We need the main push button for the crown of a talking desk toy, 100,000 a year. A child of three must find it by touch.

Take the tip of the switch plunger, at rest, as the datum, with z up along the button's axis. The switch moves 0.25 mm at 3.5 N. The opening in the shell is 26.4 mm square with 10.2 mm corners, and widens slightly upward. Round it, inside, a stop face looks down at z = 2.3. The shell's outside is a sphere of 73 mm radius, centred 6 mm behind the axis at z = -61.4. Smaller buttons sit close by, so stay within 32 mm square under the shell. The button goes in from inside and must not come out through the opening.

The button has to follow a domed shell, stay captive and reach a switch about 11 mm below the surface. I mould it in ABS as a hollow key, 26 mm square with 10 mm corners, which leaves 0.2 mm all round at the foot of the opening.

Its top is part of a sphere of 74.1 mm radius about the shell's own centre, so it stands an even 1.1 mm proud and a finger finds it. The top is 1.6 mm thick and the sides about 1.3 mm, drafted 0.6°.

A flange 1 mm wide and 1.2 mm thick runs round the foot. It is wider than the opening, so the button can't be pulled out, and its top lies 0.3 mm under the stop face, so the switch is never preloaded. A central stem, 2.8 mm thick at its tip, reaches down to the plunger.

Without a key, the button fits its opening four ways round, but its top slopes and suits only one. Turned by half, it stands 3.3 mm proud in front and sinks 1 mm below the shell at the rear. So the flange has a notch 2 mm wide, cut through to the side wall at the middle of the rear. I ask the shell's designer for a pip to match under the stop face, flush with the opening's edge: 1.5 mm wide, 1.3 mm thick and 3 mm long. Set any other way, the flange rides on the pip and holds the stem about 1.2 mm low. The switch gives only 0.25 mm, so its board stands about 1 mm off its seat and the mistake shows.

The part in FreeCAD (millimetres):

```python
"""Large button. z = 0 is the top of its flange, 2 mm above the plunger's tip at rest; the rear is at +y."""

import math
import FreeCAD as App
import Part
from FreeCAD import Vector

DRAFT = 0.6
THIN = 1.6
RIB = 1.2
ROOT_R = 0.5
BODY_R = 55
SEAM_Z = 56
CHEEK_H, CHEEK_LEAN, BROW_R, CROWN_R = 22, 0.8, 45, 73
BUTTON_Y, BIG_W, BIG_R = -6, 26, 10
BUTTON_RISE = 1.1
FLANGE_Z = 114.5
FLANGE_W = 1.0
FLANGE_T = 1.2
KEYWAY_W = 2  # for the shell's pip, 1.5 wide
STEM_D = 2.8
PCB_T = 1.6
KEYS_Z = 105.9
SWITCH_H = 5


def sin(a):
    return math.sin(math.radians(a))


def cos(a):
    return math.cos(math.radians(a))


def tan(a):
    return math.tan(math.radians(a))


def polar(r, a):
    return Vector(r * cos(a), r * sin(a), 0)


BROW = Vector(BODY_R - CHEEK_H * tan(CHEEK_LEAN), SEAM_Z + CHEEK_H, 0) - polar(BROW_R, CHEEK_LEAN)
BROW_TURN = math.degrees(math.acos(BROW.x / (CROWN_R - BROW_R)))
CROWN = BROW - polar(CROWN_R - BROW_R, BROW_TURN)
STEM_Z = KEYS_Z + PCB_T + SWITCH_H


def boss(d, face, root):
    """A boss, d across at its face, that widens toward its root."""
    height = root - face
    return Part.makeCone(d / 2, d / 2 + height * tan(DRAFT), height, Vector(0, 0, face))


def rounded_square(width, radius, z):
    """A square wire with rounded corners, centred on the z axis."""
    c = width / 2 - radius
    corners = [
        Part.makeCircle(radius, Vector(x * c, y * c, z), Vector(0, 0, 1), a, a + 90)
        for x, y, a in ((1, 1, 0), (-1, 1, 90), (-1, -1, 180), (1, -1, 270))
    ]
    edges = []
    for arc, following in zip(corners, corners[1:] + corners[:1]):
        edges += [arc, Part.makeLine(arc.Vertexes[-1].Point, following.Vertexes[0].Point)]
    return Part.Wire(edges)


def button_prism(grow, z0, z1, draft):
    """A button's outline, grown at z0, that narrows toward z1."""
    wires = [
        rounded_square(BIG_W + 2 * e, BIG_R + e, z)
        for z, e in ((z0, grow), (z1, grow - abs(z1 - z0) * tan(draft)))
    ]
    return Part.makeLoft(wires, True, True)


def ball(radius):
    return Part.makeSphere(radius, centre, Vector(0, -1, 0))


def fillet_crown(shape, radius):
    """Rounds the edges of the shape's spherical face."""
    crown = [f for f in shape.Faces if isinstance(f.Surface, Part.Sphere)][0]
    return shape.makeFillet(radius, crown.Edges)


centre = Vector(0, -BUTTON_Y, CROWN.y - FLANGE_Z)
r = CROWN_R + BUTTON_RISE

hollow = button_prism(-RIB - 0.1, -FLANGE_T - 1, 12, DRAFT).common(ball(r - THIN))
hollow = fillet_crown(hollow, ROOT_R)

key = button_prism(0, 0, 12, DRAFT).common(ball(r))
key = fillet_crown(key, 0.5)

# flange and stem
key = key.fuse(button_prism(FLANGE_W, -FLANGE_T, 0, 0))
key = key.cut(hollow)
stem_root = centre.z + math.sqrt((r - THIN / 2) ** 2 - centre.x**2 - centre.y**2) - 0.1
key = key.fuse(boss(STEM_D, STEM_Z - FLANGE_Z, stem_root)).removeSplitter()

# notch in the flange's rear for the shell's pip, so that the button goes in one way round only
notch = Part.makeBox(KEYWAY_W, 2 * FLANGE_W, 2 * FLANGE_T, Vector(-KEYWAY_W / 2, BIG_W / 2, -2 * FLANGE_T))
key = key.cut(notch)

result = key
Part.show(result)
```
